A hand-held laboratory instrument shows its settings on a small display behind a bezel. This part covers the display and keeps splashes out. Depths are measured inward from the bezel's inner face.
- Bezel opening: 27.7 x 7.5 mm, corners of 0.3 mm radius; the bezel is 0.6 mm thick there.
- Recess behind it: 31 x 10.4 mm and 0.3 mm deep, then open room.
- The display's glass lies 1.4 mm in and must not be touched.
- The outer face must not stand proud of the bezel.
- It goes in from behind and must not be pushed out or in by a wiping finger.
- It must stay clear under wipes with 70 % ethanol, at 15 to 40 °C.
- 5,000 a year.

The pane has to fill the opening from behind and still clear the glass, so I give it a step. The flange is 30.7 x 10.1 mm and 1 mm thick. Its front edge fits the recess, and with 0.1 mm of tape before it, its back leaves 0.3 mm to the display.

The raised pane is 27.45 x 7.25 mm, 0.125 mm clear of the opening on each side. It rises 0.5 mm from the flange, and the tape takes 0.1 mm of that. The bezel is 0.6 mm thick, so the pane ends 0.2 mm below the surface, out of the way of scratches.

The flange shows a rim of 1.4 to 1.6 mm all round, which takes double-sided tape, 0.1 mm thick, against the bezel. Polycarbonate is clear and tough. It is moulded in a polished tool, with 2° of draft on the edges and the gate on the hidden flange.

The model, in CadQuery:

```python
"""Window. z = 0 is the flange's back, which faces the display, and z runs outward to the bezel."""

from math import radians, tan
import cadquery as cq

WINDOW_L = 27.7
WINDOW_W = 7.5
WINDOW_T = 1


def pad(length, width, z0, z1, r, draft):
    """A rectangle that has its size at z0 and widens toward z1."""
    grow = abs(z1 - z0) * tan(radians(draft))
    sections = [
        cq.Sketch()
        .rect(length + 2 * g, width + 2 * g)
        .vertices()
        .fillet(r + g)
        .reset()
        .moved(cq.Location(cq.Vector(0, 0, z)))
        for z, g in ((z0, 0), (z1, grow))
    ]
    return cq.Workplane("XY").placeSketch(*sections).loft(ruled=True)


result = pad(WINDOW_L + 3, WINDOW_W + 2.6, WINDOW_T, 0, 0.5, 2).union(
    pad(WINDOW_L - 0.25, WINDOW_W - 0.25, WINDOW_T + 0.5, 0.5, 0.3, 2)
)
```
